Needed: the lower closure of a waterproof steering servo, 100,000 a year.

Datum: the seam with the metal case above, z up, origin at the body's centre.

- Case outline 40.5 x 20 mm, walls 1.3 mm; the seam must keep out water. A step in the case's bottom leaves it open from wall to wall for 1.1 mm above the seam.
- Four 2 mm screws enter from below at x = ±17.3, y = ±7.05, with heads 3.8 x 1.66 mm that may not stand proud. Water must not pass them.
- A circuit board's underside lies 0.1 mm above the seam, and motor tags reach 1 mm below it. The cap holds the board up through a foam pad, 7 x 5 x 2 mm, at x = -6.8, y = -4.
- The board has ears at x = -14.8 that reach the side walls.
- A lead grommet fills 7 mm of the end at -x. Outside, it sticks out up to z = 2.2.
- The servo swings, lead end first, through a 41 mm opening in 2 mm plate.
- Depth below the seam: 5 mm at most.

The swing through the plate sets the outside shape. With the grommet just under the plate, the body spans from z = 4.2 at one end to the cap's far corner. A square corner 4.3 mm down makes that 41.4 mm, too long. A chamfer 2.2 mm high raises the corner to z = -2.1, and the span drops to √(40.5² + 6.3²) = 40.99 mm.

I mould the cap in PA6-GF30, parted at the chamfer's edge. The floor is 1.2 mm thick. The seam has a groove 0.56 mm deep for 0.8 mm cord, and a lip 0.8 mm high locates the cap in the case. The lip is broken for the grommet and the board's ears.

Corner notches 1.7 mm deep take the screw heads. Under each head a 3.2 mm counterbore, 0.38 mm deep, squeezes a 0.5 mm ring.

Two ribs rise 1.8 mm from the floor and press the foam from 2.0 to 1.4 mm.

The part in FreeCAD (millimetres):

```python
"""Bottom cap. Here z = 0 is its underside, and the seam lies at z = CAP_TOP."""

import math

import FreeCAD as App
import Part
from FreeCAD import Vector

LENGTH, WIDTH, CORNER_R = 40.5, 20.0, 1.0
CAP_TOP = 4.3
WALL = 1.3
LIP_INSET, LIP_T, LIP_H = 1.42, 0.82, 0.8  # lips that locate the case parts on each other
BOARD_RECESS = 1.1  # step in the bottom of the centre case, which seats the board and takes the cap's lip
SEAL_LAND = 0.4
SEAL_DEPTH = 0.56
SEAL_CORNER = 2.7
SCREW_X = 17.3
SCREW_Y = 7.05
SCREW_HOLE = 2.15
SCREW_BOSS_R = 1.8
CORNERS = [(sx * SCREW_X, sy * SCREW_Y) for sx in (1, -1) for sy in (1, -1)]
CAP_CHAMFER, CAP_CHAMFER_H, HEAD_SEAT, HEAD_NOTCH_R = 1.3, 2.2, 1.7, 2.3
CAP_FLOOR, CAP_BLOCK_R = 1.2, 3.4
SCREW_SEAL_SEAT_D = 3.2
SCREW_SEAL_DEPTH = 0.38
LEAD_IN = 0.3
CHANNEL_RIB_X = -14.8
FILM_T = 0.2
BOARD_TOP = CAP_TOP + BOARD_RECESS - FILM_T
BOARD_T = 0.8
EAR_L = 2.2
FOAM_L = 7.0
FOAM_W = 5.0
FOAM_T = 2.0
FOAM_SQUEEZE = 0.6
FOAM_AT = (-6.8, -4.0)
LEAD_NOTCH_W = 5.6
GROMMET_FLANGE = 0.7


def rounded(z, corners):
    """A closed wire through right-angled corners (x, y, radius)."""
    points = [Vector(x, y, z) for x, y, r in corners]
    arcs = []
    for i, (x, y, r) in enumerate(corners):
        p = points[i]
        u = (points[i - 1] - p).normalize()
        v = (points[(i + 1) % len(points)] - p).normalize()
        arcs.append((p + u * r, p + (u + v) * (r * (1 - math.sqrt(0.5))), p + v * r))
    edges = []
    for i, (start, middle, end) in enumerate(arcs):
        edges.append(Part.Arc(start, middle, end).toShape())
        edges.append(Part.LineSegment(end, arcs[(i + 1) % len(arcs)][0]).toShape())
    return Part.Wire(edges)


def rounded_rectangle(z, length, width, r, x=0.0, y=0.0):
    a, b = length / 2, width / 2
    return rounded(z, [(x + a, y - b, r), (x + a, y + b, r), (x - a, y + b, r), (x - a, y - b, r)])


def outside(z, inset=0.0):
    """The body's outline."""
    return rounded_rectangle(z, LENGTH - 2 * inset, WIDTH - 2 * inset, CORNER_R)


def inside(z, inset):
    """An outline parallel to the seal rings."""
    return rounded_rectangle(z, LENGTH - 2 * inset, WIDTH - 2 * inset, SEAL_CORNER - inset)


def tray_outline(z, draft=0.0):
    """The tray's outline, less four blocks round the screws."""
    a = LENGTH / 2 - LIP_INSET - LIP_T - draft
    b = WIDTH / 2 - LIP_INSET - LIP_T - draft
    block_r = CAP_BLOCK_R + draft
    x, y = SCREW_X - block_r, SCREW_Y - block_r
    r = 0.6 - draft
    return rounded(z, [
        (a, -y, r), (a, y, r), (x, y, block_r), (x, b, r),
        (-x, b, r), (-x, y, block_r), (-a, y, r), (-a, -y, r),
        (-x, -y, block_r), (-x, -b, r), (x, -b, r), (x, -y, block_r),
    ])


def slot(z, x, y, length, width):
    r = width / 2
    c = length / 2 - r
    return Part.Wire([
        Part.LineSegment(Vector(x - c, y - r, z), Vector(x + c, y - r, z)).toShape(),
        Part.Arc(Vector(x + c, y - r, z), Vector(x + c + r, y, z), Vector(x + c, y + r, z)).toShape(),
        Part.LineSegment(Vector(x + c, y + r, z), Vector(x - c, y + r, z)).toShape(),
        Part.Arc(Vector(x - c, y + r, z), Vector(x - c - r, y, z), Vector(x - c, y - r, z)).toShape(),
    ])


def box(x0, x1, y0, y1, z, height):
    return Part.makeBox(x1 - x0, y1 - y0, height, Vector(x0, y0, z))


def edges_at(part, z):
    return [e for e in part.Edges if e.BoundBox.ZMin > z - 0.01 and e.BoundBox.ZMax < z + 0.01]


cap = Part.makeLoft([outside(0, CAP_CHAMFER), outside(CAP_CHAMFER_H)], True, True)
cap = cap.fuse(Part.Face(outside(CAP_CHAMFER_H)).extrude(Vector(0, 0, CAP_TOP - CAP_CHAMFER_H))).removeSplitter()

# Four blocks that begin HEAD_NOTCH_R before the screws and run out past the corners
draft = HEAD_SEAT * math.tan(math.radians(2))
size = 2 * (3 + HEAD_NOTCH_R)
for sx in (1, -1):
    for sy in (1, -1):
        x, y = sx * (SCREW_X + 3), sy * (SCREW_Y + 3)
        notch = Part.makeLoft([
            rounded_rectangle(0, size, size, HEAD_NOTCH_R, x, y),
            rounded_rectangle(HEAD_SEAT, size - 2 * draft, size - 2 * draft, HEAD_NOTCH_R - draft, x, y),
        ], True, True)
        cap = cap.cut(notch)

# Tray, seal groove and a lip on all four sides, with gaps for the grommet and the board's ears
draft = (CAP_TOP - CAP_FLOOR) * math.tan(math.radians(1))
tray = Part.makeLoft([tray_outline(CAP_FLOOR, draft), tray_outline(CAP_TOP)], True, True)
tray = tray.makeFillet(0.5, edges_at(tray, CAP_FLOOR))
cap = cap.cut(tray)

groove = Part.Face(inside(CAP_TOP, SEAL_LAND)).extrude(Vector(0, 0, -SEAL_DEPTH))
groove = groove.cut(Part.Face(inside(CAP_TOP, LIP_INSET)).extrude(Vector(0, 0, -SEAL_DEPTH)))
cap = cap.cut(groove)

lip_x, lip_y = LENGTH / 2 - LIP_INSET, WIDTH / 2 - LIP_INSET
end_x, end_y = SCREW_X - SCREW_BOSS_R, SCREW_Y - SCREW_BOSS_R
ear_x = CHANNEL_RIB_X + EAR_L / 2 + 0.4
grommet_y = LEAD_NOTCH_W / 2 + GROMMET_FLANGE + 0.1
lips = []
for x0, x1, y0, y1 in (
    (ear_x, end_x, lip_y - LIP_T, lip_y),
    (ear_x, end_x, -lip_y, -lip_y + LIP_T),
    (lip_x - LIP_T, lip_x, -end_y, end_y),
    (-lip_x, -lip_x + LIP_T, grommet_y, end_y),
    (-lip_x, -lip_x + LIP_T, -end_y, -grommet_y),
):
    lip = box(x0, x1, y0, y1, CAP_TOP, LIP_H)
    lips.append(lip.makeChamfer(LEAD_IN, [e for e in edges_at(lip, CAP_TOP + LIP_H) if e.Length > 1.5]))
cap = cap.multiFuse(lips).removeSplitter()

# Two ribs, which squeeze the foam and so press the board on its seat in the case
rib_h = BOARD_TOP - BOARD_T - FOAM_T + FOAM_SQUEEZE - CAP_FLOOR
draft = rib_h * math.tan(math.radians(2))
ribs = []
for dy in (-FOAM_W / 4, FOAM_W / 4):
    x, y = FOAM_AT[0], FOAM_AT[1] + dy
    ribs.append(Part.makeLoft([
        slot(CAP_FLOOR, x, y, FOAM_L - 0.5, WALL),
        slot(CAP_FLOOR + rib_h, x, y, FOAM_L - 0.5 - 2 * draft, WALL - 2 * draft),
    ], True, True))
cap = cap.multiFuse(ribs).removeSplitter()

# Screw holes with seats for their rings
for x, y in CORNERS:
    cap = cap.cut(Part.makeCylinder(SCREW_HOLE / 2, CAP_TOP - HEAD_SEAT, Vector(x, y, HEAD_SEAT)))
    cap = cap.cut(Part.makeCylinder(SCREW_SEAL_SEAT_D / 2, SCREW_SEAL_DEPTH, Vector(x, y, HEAD_SEAT)))

result = cap.removeSplitter()
Part.show(result)
```
